A drone's spray boom folds back on itself at mid-length. This piece ends the inner tube and carries the hinge; the tip's half swings 180° up and over.

Datum: the joint face's centre, on the tube's axis; x points to the tip, z up when open. The 20 mm phenolic tube comes from -x and ends at x = -4.
- Pin: M3, along y, at x = 0, z = 17.5. The tip's eye, with its bushes, is 11 mm wide. On the -y side a 4.46 mm spring-loaded sleeve slides on the pin and presses the eye toward +y with 360 N.
- Catch: two ears of the tip, 6.6 mm apart, close over something of yours at x = -3.5, z = -17. A 4 mm sprung ball in each ear needs a seat there.

The tip's face is 26 mm wide and 25 high. Its weight gives under 0.5 N·m. Spray and wash water; 600 a year.

Pin on top and face below: the tip's weight shuts the joint, so the catch only has to stop it from bouncing. I mill the cuff from a block of 6061-T6 in three set-ups and anodise it.

The fork's gap is 11.1 mm, 0.1 over the eye. One ear is bored 4.5 mm for the sleeve to slide through, the other 3.1 mm for the pin. The springs then press the eye on the far ear, which the nut backs, and don't bend the fork. The eyes have a 3.5 mm radius and stand clear of the flange, so a cutter can pass.

Below, a lug 6 mm thick fits between the ears, with a 3 mm cross hole as the seat for both balls. The flange matches the tip's 26 x 25 mm face.

The tube sits 30 mm deep in a 20.1 mm slit bore, against a shoulder 4 mm from the face; one M3 screw below closes it.

CAD program (CadQuery, mm):

```python
"""Fork cuff."""

from math import acos, atan2, cos, hypot, pi, sin
import cadquery as cq

M3_CLEAR = 3.4
LEAD_IN, SOCKET_PLAY = 0.5, 0.1  # slit sockets are bored so much over their bought tubes
DETENT_SEAT_D = 3
FORK_PLAY = 0.1
SLIT = 1.5
KEEL_T = 9
BOOM_D = 20
CUFF_D, CUFF_L, CUFF_STOP, CUFF_BORE = 24, 34, 4, 16
CUFF_FLANGE_T, CUFF_FLANGE_W, CUFF_FLANGE_H, CUFF_FLANGE_R = 7, 26, 25, 9
CUFF_PIVOT_Z, CUFF_KNUCKLE_R, CUFF_PIVOT_BORE, CUFF_TONGUE_W, CUFF_FORK_W = 17.5, 3.5, 3.1, 9.5, 18  # the knuckles stand a cutter's radius clear of the flanges
KNUCKLE_FOOT = CUFF_PIVOT_Z - CUFF_KNUCKLE_R - 0.1
CUFF_LINER_D = 4.5
CUFF_LINER_FLANGE_T = 0.75
CUFF_FORK_GAP = CUFF_TONGUE_W + 2 * CUFF_LINER_FLANGE_T + FORK_PLAY
CUFF_EAR_L, CUFF_EAR_Z, CUFF_SAW, CUFF_SLIT = 8, -15.5, 40, (25, 3)
CATCH_X = -3.5
CATCH_Z = -17
CATCH_LUG_W = 6


def knuckle(centre, radius, *feet):
    """A lug's side view: an eye, and straight flanks down to its feet."""

    def touching(foot, side):
        dx, dz = foot[0] - centre[0], foot[1] - centre[1]
        return atan2(dz, dx) + side * acos(radius / hypot(dx, dz))

    def on_eye(angle):
        return (centre[0] + radius * cos(angle), centre[1] + radius * sin(angle))

    start, end = touching(feet[-1], 1), touching(feet[0], -1)
    crown = (start + end) / 2 + pi
    return (
        cq.Workplane("XZ")
        .polyline([*feet, on_eye(start)])
        .threePointArc(on_eye(crown), on_eye(end))
        .close()
    )


def keel_screw(x, z):
    """The holes for a pinch screw along +y: clear in the first ear, M3 in the second."""
    clear = cq.Workplane("XZ").center(x, z).circle(M3_CLEAR / 2).extrude(KEEL_T)
    thread = cq.Workplane("XZ").center(x, z).circle(3 / 2).extrude(-KEEL_T)
    return clear.union(thread)


def boom_fork_and_lug():
    """What a boom hinge's inner half carries: the fork on top, the catch lug below."""
    top = CUFF_FLANGE_H / 2
    fork = (
        knuckle((0, CUFF_PIVOT_Z), CUFF_KNUCKLE_R, (-CUFF_FLANGE_T, top + 1), (-CUFF_FLANGE_T, top - 3), (0, top - 3), (0, KNUCKLE_FOOT))
        .extrude(CUFF_FORK_W / 2, both=True)
        .cut(cq.Workplane("XY").box(40, CUFF_FORK_GAP, 60))
    )
    pivot = cq.Workplane("XZ").center(0, CUFF_PIVOT_Z)
    fork = fork.cut(pivot.circle(CUFF_PIVOT_BORE / 2).extrude(20, both=True))
    liner = cq.Workplane("XZ").center(0, CUFF_PIVOT_Z).circle(CUFF_LINER_D / 2).extrude(20)
    fork = fork.cut(liner)

    r = CUFF_FLANGE_T / 2
    catch = (
        cq.Workplane("XZ")
        .moveTo(CATCH_X - r, CATCH_Z + 5)
        .lineTo(CATCH_X - r, CATCH_Z)
        .threePointArc((CATCH_X, CATCH_Z - r), (CATCH_X + r, CATCH_Z))
        .lineTo(CATCH_X + r, CATCH_Z + 5)
        .close()
        .moveTo(CATCH_X, CATCH_Z)
        .circle(DETENT_SEAT_D / 2)
        .extrude(CATCH_LUG_W / 2, both=True)
    )
    return fork.union(catch)


def cuff(way):
    """A boom tube's slit socket; it runs from the face toward `way` along x."""
    tube = cq.Workplane("YZ").circle(CUFF_D / 2).extrude(way * CUFF_L)
    flange = (
        cq.Workplane("YZ")
        .rect(CUFF_FLANGE_W, CUFF_FLANGE_H)
        .extrude(way * CUFF_FLANGE_T)
        .edges("|X")
        .fillet(CUFF_FLANGE_R)
    )
    ear = way * (CUFF_L - CUFF_EAR_L / 2)
    ears = (
        cq.Workplane("XZ")
        .center(ear, CUFF_EAR_Z / 2)
        .slot2D(-CUFF_EAR_Z + CUFF_EAR_L, CUFF_EAR_L, 90)
        .extrude(KEEL_T / 2, both=True)
    )
    socket_r = (BOOM_D + SOCKET_PLAY) / 2
    socket = (
        cq.Workplane("XY")
        .polyline([
            (0, 0),
            (0, CUFF_BORE / 2),
            (way * CUFF_STOP, CUFF_BORE / 2),
            (way * CUFF_STOP, socket_r),
            (way * (CUFF_L - LEAD_IN), socket_r),
            (way * CUFF_L, socket_r + LEAD_IN),
            (way * CUFF_L, 0),
        ])
        .close()
        .revolve(360, (0, 0, 0), (1, 0, 0))
    )
    slit = (
        cq.Workplane("XZ")
        .center(way * (CUFF_L - CUFF_SLIT[1] + 20), -CUFF_SLIT[0])
        .slot2D(40 + CUFF_SAW, CUFF_SAW)
        .extrude(SLIT / 2, both=True)
    )
    return tube.union(flange).union(ears).cut(socket).cut(slit).cut(keel_screw(ear, CUFF_EAR_Z))


result = cuff(-1).union(boom_fork_and_lug())
```
